A laboratory oven shows its maker's name on its enamelled steel front, above the door, and this plate is the ground on which the name will be applied. It lies flat on the front between an oval badge, whose edge is 91.5 mm left of the middle, and a warning plate that begins 104.5 mm right of it, and between the door's upper edge and the top of the front, 53 mm higher. The front gets warm and is wiped with a damp cloth; 400 plates are needed a year.

The name has to stay legible on a front that is wiped often. I sink its field by 0.8 mm inside a raised border 1.5 mm wide, so that a flat thing sliding over the plate meets the border first.

At 400 a year a die for pressing or casting isn't worth its cost. The plate is cut from 2.5 mm sheet and the field milled, which leaves 1.7 mm under it. The field's corners have a radius of 2 mm, so a 4 mm cutter can do the whole of it. Aluminium 6061-T6 mills quickly and doesn't rust under a damp cloth. It is enamelled.

The plate is 144 × 19 mm, which leaves at least 19 mm to the badge and 32 mm to the warning plate when it is centred. Its back is plain and bonded to the front. It weighs only 14 g, so 27 cm² of adhesive holds it easily, and the front needs no holes.

CAD program (OpenSCAD, mm):

```openscad
// Name plate.

$fn = 96;

NAME_PLATE = [144, 19, 2.5];
NAME_BORDER = 1.5;
NAME_SUNK = 0.8;
eps = 0.01;

module rounded(w, h, r, z0, z1) {
    translate([0, 0, z0])
        linear_extrude(z1 - z0)
            offset(r)
                square([w - 2 * r, h - 2 * r], center = true);
}

w = NAME_PLATE[0];
h = NAME_PLATE[1];
t = NAME_PLATE[2];

difference() {
    rounded(w, h, 1, 0, t);
    // sunk field inside a raised border
    rounded(w - 2 * NAME_BORDER, h - 2 * NAME_BORDER, 2, t - NAME_SUNK, t + eps);
}
```
